This part joins a ball stud to the tube of a swivelling tower that carries a trailer's drawbar. All heights are above the ball's centre.

- Stud: M16, threaded from 25.4 to 43.4 mm, above a 22 mm shoulder at 21.4 mm. It must not unscrew as the tower swivels.
- Tower tube: 38 mm outside, 30 mm inside, lower end at 36 mm.
- Fixed socket round the ball: rim at 18 mm, 50 mm inside and 60 mm outside. Tilt must end against this rim at 12° in every direction.
- Sliding outer tube: 50.8 mm outside, with its mouth opened to 47.8 mm. In its lowest position it comes to rest at 36 mm.

The load is 3.4 kN down, with up to 3.5 kN sideways at the ball's centre. It lives outdoors, in rain and salt. Quantity: 1,000 a year.

Everything here is round about one axis, so the foot is turned from S355 bar, which also welds well to the tube.

The underside is a 12° cone outside a flat of 14.1 mm radius. At full tilt the cone lies flat along the socket's rim; a flat underside would strike it with an edge. The stud's 22 mm shoulder seats on the flat.

The body is 50 mm across. That gives the sliding tube's mouth a ledge to land on. Round the 38 mm tube the mouth leaves only 4.9 mm for the weld, so this is a 4 mm fillet; a 6 mm one would keep the sliding tube from coming to rest. A 29.7 mm spigot, 12 mm long, centres the tube and lengthens the thread, so all 18 mm of the stud's thread engages. The first 4 mm of the bore are opened to 16.4 mm, to clear the stud's plain part.

An M6 cross hole at 30 mm takes a set screw that locks the stud. The foot is zinc-plated with its weldment.

CAD program (CadQuery, mm):

```python
"""Tower foot. Z = 0 is the ball's centre; only BALL_Z and SOCKET_TOP are heights above the ground."""

import math
import cadquery as cq

BALL_Z = 194
TILT = 12  # degrees each way: a ramp of 10% takes 5.7, and lifting the end of a 3 m drawbar by 250 mm takes 4.8
SOCKET_TOP = 212
STUD_D = 16
FOOT_D, FOOT_W, FOOT_TOP, FOOT_SPIGOT, FOOT_SCREW = 50, 21.4, 36, 12, (30, 215)
LOWER_D = 38
LOWER_WALL = 4

SPIGOT_R, SPIGOT_TOP = LOWER_D / 2 - LOWER_WALL - 0.15, FOOT_TOP + FOOT_SPIGOT
FOOT_FLAT_R = (FOOT_W * math.cos(math.radians(TILT)) - SOCKET_TOP + BALL_Z) / math.sin(math.radians(TILT))
FOOT_CONE = [(FOOT_FLAT_R, FOOT_W), (FOOT_D / 2, FOOT_W + (FOOT_D / 2 - FOOT_FLAT_R) * math.tan(math.radians(TILT)))]
FOOT_OUTSIDE = [(SPIGOT_R - 1, SPIGOT_TOP), (SPIGOT_R, SPIGOT_TOP - 1), (SPIGOT_R, FOOT_TOP), (FOOT_D / 2 - 0.3, FOOT_TOP), (FOOT_D / 2, FOOT_TOP - 0.3), *FOOT_CONE[::-1]]
FOOT_MOUTH = [(STUD_D / 2 + 0.8, FOOT_W), (STUD_D / 2 + 0.2, FOOT_W + 0.6), (STUD_D / 2 + 0.2, FOOT_W + 4), (STUD_D / 2, FOOT_W + 4)]

foot = (
    cq.Workplane("XZ")
    .polyline([*FOOT_OUTSIDE, *FOOT_MOUTH, (STUD_D / 2, SPIGOT_TOP)])
    .close()
    .revolve(360, (0, 0, 0), (0, 1, 0))
)
screw_hole = (
    cq.Workplane("YZ", origin=(0, 0, FOOT_SCREW[0]))
    .circle(6 / 2)
    .extrude(FOOT_D / 2)
    .rotate((0, 0, 0), (0, 0, 1), FOOT_SCREW[1])
)

result = foot.cut(screw_hole)
```
